Four of these are needed a year to join an arm's tube, 32 mm outside and 29 mm inside, to a joint's casing, whose face is 30 mm square, or 30 x 34 mm where there is a motor, with the tube's end 20 mm from the casing's face. On that face lie four M2.5 threads on a 25 mm square, a 2 mm dowel at 12.8 and 8.2 mm from the tube's axis, and a 25 mm disc that stands 4 mm proud and, at two of the four, carries a 22 mm motor reaching into the tube and has a 2 mm slotted spring pin standing 2 mm out of its rim, 1.1 mm above the face, to hold the motor's torque; the tube has a 2.9 mm screw hole and a 2 mm pin hole, 9 and 18 mm from its end, in line with that pin. The joint bends the part with up to 24 N·m and pushes the disc outward with 1.7 kN, and the motor must come out with the tube left on.

Since the tube stays on, the screws at the casing must be reached from beside it. That sets the shape: a 3 mm square flange, a waist of 28 mm, and a lip of 30.5 mm against which the tube's end rests. The screws stand 17.7 mm from the axis, so their 4.5 mm heads pass the lip, and a 3 mm driver passes the tube.

I turn the part from 7075 bar, then mill the flange and drill it. A 25 mm recess, 4 mm deep, takes the disc, and a slot in the flange, 2.1 mm wide, takes its pin. That pin has to be solid: outside its hole a slotted spring pin opens toward its free 2.3 to 2.4 mm, up to 0.3 mm more than the slot's width. A wider slot alone wouldn't help, since with its axis 1.1 mm above the face the open pin could also foul the casing, by up to 0.1 mm. So I ask the disc's designer for a solid dowel pin, 2 mm thick and 6 mm long, pressed 4 mm deep into a reamed hole; that fits the slot with 0.1 mm of play. Behind the recess a 23 mm bore lets the motor through.

The wall is thinnest beside the recess, at 1.5 mm. There 24 N·m gives 24,000 / 785 = 31 MPa, and the disc's push, which this wall carries to the flange, adds 1,700 / 125 = 14 MPa. Together that is about 45 MPa.

The spigot is 25 mm long and 28.8 mm across, which leaves 0.1 mm all round for adhesive. A screw and a pin back up the bond, and the pin also sets the tube's angle.

The part in CadQuery (millimetres):

```python
"""Short neck."""

import cadquery as cq

LEAD_IN = 0.3
CLEAR = {1.6: 1.8, 2: 2.4, 2.5: 2.9, 3: 3.4, 4: 4.5}
BLOCK = 30  # side of the neck's square flange
TUBE_D, TUBE_WALL = 32, 1.5
TUBE_BORE = TUBE_D - 2 * TUBE_WALL
NECK_D, NECK_FLANGE_T, NECK_FLANGE_R, NECK_SCREWS = 28, 3, 2.5, 25
SHORT_NECK = 20
NECK_LIP_D, NECK_LIP_L, NECK_CONE_L = 30.5, 1, 4  # the screws' heads pass the lip, and a 3 mm driver passes the tube
NECK_PILOT_D = 25
NECK_RECESS = 4
NECK_BORE = 23
KEY_SLOT = (2.1, 2.3)
DOWEL_HOLE = 2.05
DOWEL_AT = (12.8, 8.2)
SPIGOT_D, SPIGOT_L, TUBE_SCREW_AT = TUBE_BORE - 0.2, 25, 9
TUBE_PIN_D = 2
TUBE_PIN_AT = 18
SPIGOT_CHAMFER = 0.5


def turned(profile):
    """The half section (radius, z) that is revolved about z."""
    return cq.Workplane("XZ").polyline(profile).close().revolve(360, (0, 0), (0, 1))


def neck_outside(length):
    top = length + SPIGOT_L
    return [(0, 0), (NECK_D / 2, 0), (NECK_D / 2, length - NECK_LIP_L - NECK_CONE_L),
            (NECK_LIP_D / 2, length - NECK_LIP_L), (NECK_LIP_D / 2, length), (SPIGOT_D / 2, length),
            (SPIGOT_D / 2, top - SPIGOT_CHAMFER), (SPIGOT_D / 2 - SPIGOT_CHAMFER, top), (0, top)]


def neck_inside(length):
    top = length + SPIGOT_L
    return [(0, 0), (NECK_PILOT_D / 2 + LEAD_IN, 0), (NECK_PILOT_D / 2, LEAD_IN), (NECK_PILOT_D / 2, NECK_RECESS),
            (NECK_BORE / 2, NECK_RECESS), (NECK_BORE / 2, top - SPIGOT_CHAMFER),
            (NECK_BORE / 2 + SPIGOT_CHAMFER, top), (0, top)]


length = SHORT_NECK

# the square flange
flange = (
    cq.Workplane("XY")
    .rect(BLOCK, BLOCK)
    .extrude(NECK_FLANGE_T)
    .edges("|Z")
    .fillet(NECK_FLANGE_R)
)
flange_holes = (
    cq.Workplane("XY")
    .rarray(NECK_SCREWS, NECK_SCREWS, 2, 2)
    .circle(CLEAR[2.5] / 2)
    .pushPoints([DOWEL_AT])
    .circle(DOWEL_HOLE / 2)
    .extrude(NECK_FLANGE_T)
)

part = flange.cut(flange_holes).union(turned(neck_outside(length))).cut(turned(neck_inside(length)))

# for the solid pin in the disc's rim
part = part.cut(cq.Workplane("XY").box(BLOCK / 2, *KEY_SLOT, centered=(False, True, False)))

for z, d in ((TUBE_SCREW_AT, 2.5), (TUBE_PIN_AT, TUBE_PIN_D)):
    part = part.cut(cq.Workplane("YZ", origin=(0, 0, length + z)).circle(d / 2).extrude(TUBE_D / 2))

result = part
```
